This spindle joins the handle of a cabinet lock to the cam behind the door. Origin: its axis at the door's face; Z outwards.

- Handle: pivots on a 4.05 mm pin across the axis at Z 22, in a fork 15.8 mm wide inside at Z 16, which narrows forwards by 1° a side. A spring between them, 7.9 mm across and 8.2 mm long, needs a seat for one leg.
- Bearing: plastic bore of 16.2 to 16.65 mm, shoulder at Z 12.5, rear face at Z −11.2 with a wave washer. Grease must stay in.
- Rear: a 4 mm stop washer and a 5 mm cam on a 10 mm square, from Z −15, held by a 1/4-20 × 1/2 screw.
- Sensor: reads a 4 × 3 mm magnet at Z 3, on the side facing +X when locked.
- Loads: 1,557 N rearwards on the cam, 28 mm off axis; 11 N m of torque.
- Quarter turn, indoors, 20,000 a year.

Ears, flange, journal and square in one piece would waste much bar, so I cast it in ZA-8 zinc and cut only the journal, grooves, thread and cross holes.

A 24 mm flange, 3.5 mm thick, takes the rearward pull. Two ears 3.5 mm thick fill the fork with 0.15 mm to spare on each side, and a slot between them seats the spring's leg. The 16 mm journal has a groove for an O-ring near the flange and one for a circlip behind the wave washer.

At the clip groove, 15.2 mm across and tapped inside, bending is 1,557 × 28 / 334 = 131 MPa, against a yield of 290. The tapped square is the weak spot, since the cam levers on its screw, and it needs a test. The square is 8.7 mm long, 0.3 mm shorter than washer and cam together, so the screw clamps them.

The part in FreeCAD (millimetres):

```python
"""Spindle."""

import math

import FreeCAD as App
import Part
from FreeCAD import Vector

DRAFT = 1
WIDTH = 44.45
TUB_BACK = (-13.3, -11.2)
SEAT = 12.5
UNC_QUARTER = (6.35, 25.4 / 20)
MAGNET, MAGNET_Z = (4, 3), 3  # behind the sensor's board, so that its field crosses the flat Hall switch
PIVOT = 22
HOLLOW = 29.4
EAR_BORE = 4.2
CHEEK_R = 5
FORK_HALF = 7.9
EAR_T = 3.5
COIL_R = 3.3
COIL_WIRE = 1.3
JOURNAL_D, FLANGE_D, FLANGE_TOP, JOURNAL_END, SQUARE, SQUARE_END = 16, 24, 16, -15, 10, -23.7
JOURNAL_LEAD = (0.35, 0.8)
RING_GROOVE, CLIP_GROOVE = (13.8, 9.2, 2), (15.2, TUB_BACK[1] - 1.6, 1.1)  # diameter, Z, width; DIN 471 for 16
TAP_DRILL = 5.1
DRILL_DEPTH = 17
TAP_DEPTH = 14.5
MAGNET_SEAT = (MAGNET[0] + 0.1, MAGNET[1] + 0.4)

X = Vector(1, 0, 0)
Z = Vector(0, 0, 1)


def inset(height, taper):
    return height * math.tan(math.radians(taper))


def rectangle(width, length, z):
    x, y = width / 2, length / 2
    return Part.makePolygon([
        Vector(-x, -y, z), Vector(x, -y, z), Vector(x, y, z), Vector(-x, y, z), Vector(-x, -y, z)
    ])


def rounded(width, length, r, z):
    x, y = width / 2 - r, length / 2 - r
    centres = [(x, y), (-x, y), (-x, -y), (x, -y)]
    arcs = [
        Part.makeCircle(r, Vector(cx, cy, z), Z, 90 * i, 90 * (i + 1))
        for i, (cx, cy) in enumerate(centres)
    ]
    edges = []
    for i, arc in enumerate(arcs):
        following = arcs[(i + 1) % 4]
        edges += [arc, Part.makeLine(arc.Vertexes[-1].Point, following.Vertexes[0].Point)]
    return Part.Wire(edges)


def make_spindle():
    d = inset(HOLLOW - FLANGE_TOP, DRAFT)
    ear = Part.makeLoft(
        [
            rounded(EAR_T, 9.6, 1.2, FLANGE_TOP),
            rounded(EAR_T - 2 * d, 9.6 - 2 * d, 1.2 - d, HOLLOW),
        ],
        True,
        True,
    )
    ear_x = FORK_HALF - 0.15 - EAR_T / 2
    left = Vector(-WIDTH, -CHEEK_R, PIVOT)
    right = Vector(-WIDTH, CHEEK_R, PIVOT)
    sides = Part.makePolygon([
        left, Vector(-WIDTH, -CHEEK_R, FLANGE_TOP), Vector(-WIDTH, CHEEK_R, FLANGE_TOP), right
    ])
    top = Part.Arc(right, Vector(-WIDTH, 0, PIVOT + CHEEK_R), left).toShape()
    cheeks = Part.Face(Part.Wire(sides.Edges + [top])).extrude(Vector(2 * WIDTH, 0, 0))
    ear = ear.common(cheeks)
    ears = [ear.translated(Vector(-ear_x, 0, 0)), ear.translated(Vector(ear_x, 0, 0))]

    height = FLANGE_TOP - SEAT
    flange = Part.makeCone(FLANGE_D / 2, FLANGE_D / 2 - inset(height, DRAFT), height, Vector(0, 0, SEAT))
    journal = Part.makeCylinder(JOURNAL_D / 2, SEAT - JOURNAL_END, Vector(0, 0, JOURNAL_END))
    d = inset(JOURNAL_END - SQUARE_END, 0.6)
    square = Part.makeLoft(
        [
            rounded(SQUARE - 2 * d, SQUARE - 2 * d, 0.6 - d, SQUARE_END),
            rounded(SQUARE, SQUARE, 0.6, JOURNAL_END),
        ],
        True,
        True,
    )
    body = flange.multiFuse([journal, square] + ears).removeSplitter()

    # seat of the spring's leg
    width, length = 2 * (FORK_HALF - EAR_T) - 0.3, 2 * COIL_R + COIL_WIRE + 0.05
    d = inset(2.2, DRAFT)
    seat = Part.makeLoft(
        [
            rectangle(width - 2 * d, length - 2 * d, FLANGE_TOP - 2.2),
            rectangle(width, length, FLANGE_TOP),
        ],
        True,
        True,
    )
    seat = seat.makeFillet(0.3, [e for e in seat.Edges if e.CenterOfMass.z < FLANGE_TOP - 0.01])
    height = FLANGE_TOP - 0.5
    bore = Part.makeCone(6.5 / 2 - inset(height, 1.5), 6.5 / 2, height, Vector(0, 0, 0.5))
    body = body.cut(seat).cut(bore)

    # lead-in for the O-ring and the circlip
    profile = Part.makePolygon([
        Vector(JOURNAL_D / 2 - JOURNAL_LEAD[0], 0, JOURNAL_END),
        Vector(JOURNAL_D / 2, 0, JOURNAL_END),
        Vector(JOURNAL_D / 2, 0, JOURNAL_END + JOURNAL_LEAD[1]),
        Vector(JOURNAL_D / 2 - JOURNAL_LEAD[0], 0, JOURNAL_END),
    ])
    lead = Part.Face(profile).revolve(Vector(0, 0, 0), Z, 360)
    body = body.cut(lead)
    for d, z, width in (RING_GROOVE, CLIP_GROOVE):
        body = body.cut(make_ring(2 * d, d, width).translated(Vector(0, 0, z)))

    tap = Part.makeCylinder(UNC_QUARTER[0] / 2, TAP_DEPTH, Vector(0, 0, SQUARE_END))
    drill = Part.makeCylinder(TAP_DRILL / 2, DRILL_DEPTH, Vector(0, 0, SQUARE_END))
    pivot = Part.makeCylinder(EAR_BORE / 2, WIDTH, Vector(-WIDTH / 2, 0, PIVOT), X)
    magnet = Part.makeCylinder(
        MAGNET_SEAT[0] / 2, MAGNET_SEAT[1], Vector(JOURNAL_D / 2 - MAGNET_SEAT[1], 0, MAGNET_Z), X
    )
    return body.cut(tap).cut(drill).cut(pivot).cut(magnet).removeSplitter()


def make_ring(outer, inner, length):
    return Part.makeCylinder(outer / 2, length).cut(Part.makeCylinder(inner / 2, length))


result = make_spindle()
Part.show(result)
```
